The moving half of an electric cylinder is a rod that links a piston to the leg's upper joint and slides 180 mm through a PTFE-lined bush of 35.02 mm bore and a wiper. Heights are from the shoulder that meets the piston. Below it the piston has an M32 × 1.5 thread with 13 mm of room; above it, a 35 mm pilot 10 mm deep, with two M5 cup-point screws at 5 mm. The joint piece bears on the rod's end at 260 mm, with a 27.95 mm pilot and an M27 × 1.5 stud that reaches 41.5 mm in; its locking groove lies 6 mm below that end. A 24.6 mm disc spins inside the rod, up to 202 mm above the shoulder with the leg parked on its buffer, and up to 212 mm in the hardest stop. The rod carries 7 kN and 11 N m; its threads are pulled up with 80 N m, at no set angle. 600 a year, indoors.

The bush wants a hard, smooth 35 mm surface, and the spinning disc a 25 mm bore. A C45 tube with a 5 mm wall gives both. It is turned oversize, ground to 34.91 mm and chromed to 35 f7.

The weakest section is the relief behind the M32 thread, 29.8 mm outside and 25 inside. The 80 N m stretch it with about 18 kN at a friction of 0.12, and the load adds 7 kN at most: 25,000 N / 207 mm² = 121 MPa. C45 yields at 305 MPa or more.

Either thread may stop at any angle, so the locks must not depend on one. A groove 4 mm wide and 0.5 mm deep, 5 mm above the shoulder, takes the piston's set screws all round and keeps their burr below the fitting surface. At the top, two M5 threads at 90° to each other, 6 mm below the end, lock the joint piece.

The head has a 28 mm pilot bore 12 mm deep, then 34 mm of M27 × 1.5. Two flats, 32 mm apart and 13 mm long, take the spanner. They leave 2 mm of wall over the pilot bore, and 80 N m on flats 14 mm wide squeeze it with 80,000 / 14 = 5,700 N, which would press the empty bore oval. So a joint piece is screwed in by hand to fill it while the piston's thread is pulled up, and is taken out again before the bush goes on.

CAD program (CadQuery, mm):

```python
"""Rod, with z = 0 at the tip of its M32 thread; the shoulder from which the brief counts heights lies at z = 13. Both its threads pass the screw's torque, 11 N m at most, to the upper joint. Each is set with thread-locker and pulled up on its shoulder with 80 N m by the flats
(the piston is held by its air holes), at whatever angle that gives; two cup-point set screws then lock it."""

import cadquery as cq
from math import cos, radians, sin

LEAD_IN = 0.5
PISTON_PILOT = 10
ROD_D, ROD_BORE, ROD_L, ROD_PLAY = 35, 25, 273, 0.09                  # 35 f7 once it is chromed
ROD_FOOT_THREAD, ROD_FOOT_L, ROD_TOP_THREAD, ROD_TOP_L, ROD_PILOT_D, ROD_PILOT_L = 32, 13, 27, 34, 28, 12
RELIEF_W, RELIEF_DEPTH = 3, 1.1
FLATS, FLAT_L = 32, 13              # for a spanner, on the rod's end
SET_ANGLES = (-45, 45)
FOOT_GROOVE = (0.5, 4)


def polar(radius, angle):
    return radius * cos(radians(angle)), radius * sin(radians(angle))


def hole(place, d, depth):
    """A flat-bottomed hole's tool, down from a place."""
    return cq.Workplane(place).circle(d / 2).extrude(-depth)


def lathe_piece(points):
    """A turned piece, from its half section's (diameter, height) points."""
    return (
        cq.Workplane("XZ")
        .polyline([(d / 2, z) for d, z in points])
        .close()
        .revolve(360, (0, 0, 0), (0, 1, 0))
    )


def ring(outside, inside, height, z=0):
    return lathe_piece([(inside, z), (outside, z), (outside, z + height), (inside, z + height)])


def spanner_flats(z):
    """The tool for two flats, from z up."""
    return (
        cq.Workplane("XY", origin=(0, 0, z))
        .rarray(1, FLATS + ROD_D, 1, 2)
        .rect(ROD_D, ROD_D)
        .extrude(FLAT_L)
    )


def set_places(d, z):
    """Two set screws' places on a round, with their z outward."""
    return [cq.Plane(origin=(*polar(d / 2, a), z), normal=(*polar(1, a), 0)) for a in SET_ANGLES]


def set_groove(d, z, depth, width):
    """The tool for a groove in a pilot for the set screws' points."""
    return ring(d + 1, d - 2 * depth, width, z - width / 2)


def threaded_end(d, length):
    """A fine thread from its tip at 0 to its shoulder, with chamfer and relief."""
    neck = d - 2 * RELIEF_DEPTH
    return [(d - 2, 0), (d, 1), (d, length - RELIEF_W), (neck, length - RELIEF_W), (neck, length)]


ROD_SKIN = ROD_D - ROD_PLAY
ROD_OUTSIDE = [*threaded_end(ROD_FOOT_THREAD, ROD_FOOT_L), (ROD_SKIN - 0.6, ROD_FOOT_L), (ROD_SKIN, ROD_FOOT_L + 0.3), (ROD_SKIN, ROD_L - 1.5), (ROD_SKIN - 1, ROD_L)]
ROD_TOP_CORE = ROD_TOP_THREAD - 1.6
ROD_TOP_SEAT = [(ROD_PILOT_D + 2 * LEAD_IN, ROD_L), (ROD_PILOT_D, ROD_L - LEAD_IN), (ROD_PILOT_D, ROD_L - ROD_PILOT_L)]
ROD_SET_Z, FOOT_GROOVE_Z = ROD_L - ROD_PILOT_L / 2, ROD_FOOT_L + PISTON_PILOT / 2

thread_end = ROD_L - ROD_PILOT_L - ROD_TOP_L
rod = (
    lathe_piece([
        (ROD_BORE, 0),
        *ROD_OUTSIDE,
        *ROD_TOP_SEAT,
        (ROD_TOP_THREAD, ROD_L - ROD_PILOT_L),
        (ROD_TOP_THREAD, thread_end),
        (ROD_TOP_CORE, thread_end),
        (ROD_TOP_CORE, thread_end - RELIEF_W),
        (ROD_BORE, thread_end - RELIEF_W),
    ])
    .cut(spanner_flats(ROD_L - FLAT_L))
    .cut(set_groove(ROD_SKIN, FOOT_GROOVE_Z, *FOOT_GROOVE))
)
for place in set_places(ROD_D, ROD_SET_Z):
    rod = rod.cut(hole(place, 5, (ROD_D - ROD_BORE) / 2))

result = rod
```
